Operators look through this part at a working robot, and it keeps them and any thrown carton on the right sides of the guard. It hangs on the outer faces of two steel posts, each 50.8 mm wide, whose centres are 820 mm apart. Each post has M6 threads 14 mm inside its centre line, at 375, 425, 1,255, 1,305, 2,135 and 2,185 mm above the floor. The next panel begins at the centre line of one post; the other post stands at the guard's corner. The posts' feet end at 200 mm and the top rail starts at 2,339. The hall may be 20 °C warmer or colder than on the day of assembly. One guard has one such bay, so 40 a year are made.

It must be clear and must not shatter, which rules out plain glass and acrylic. I use 6 mm polycarbonate sheet, routed to size.

The width is 818 mm. That stops 1 mm short of each post's centre line, so two neighbours share a post with a 2 mm gap. It runs from 225 to 2,335 mm above the floor, clear of the posts' feet and just under the rail.

Polycarbonate grows about 53 millionths per degree more than steel. Over the 1,810 mm between the outer holes, 20 °C makes 1.9 mm, or just under 1 mm at each end. The twelve holes are therefore 8 mm for M6 screws, which gives 1 mm all round, and wide washers cover them. The holes stand 13 mm in from the edge, which leaves 9 mm of sheet beside each.

The part in FreeCAD (millimetres):

```python
"""Bay panel, drawn lying flat: y is the height above the floor, and the posts' centre lines are at x = -1445 (the corner post) and x = -625."""

import FreeCAD as App
import Part
from FreeCAD import Vector

POST_YS = (-1445, -625)
PANEL_T, PANEL_Z, PANEL_SCREW_Z, PANEL_SCREW_OUT, PANEL_PAIR, PANEL_HOLE = 6, (225, 2335), (400, 1280, 2160), 14, 50, 8


def in_pairs(levels, pitch):
    return [z + way * pitch / 2 for z in levels for way in (-1, 1)]


def panel_points(a, b):
    return [(u, z) for u in (a + PANEL_SCREW_OUT, b - PANEL_SCREW_OUT) for z in in_pairs(PANEL_SCREW_Z, PANEL_PAIR)]


def panel(a, b):
    z0, z1 = PANEL_Z
    plate = Part.makeBox(b - a - 2, z1 - z0, PANEL_T, Vector(a + 1, z0, 0))
    holes = [Part.makeCylinder(PANEL_HOLE / 2, PANEL_T, Vector(u, z, 0)) for u, z in panel_points(a, b)]
    return plate.cut(holes)


result = panel(*POST_YS)
Part.show(result)
```
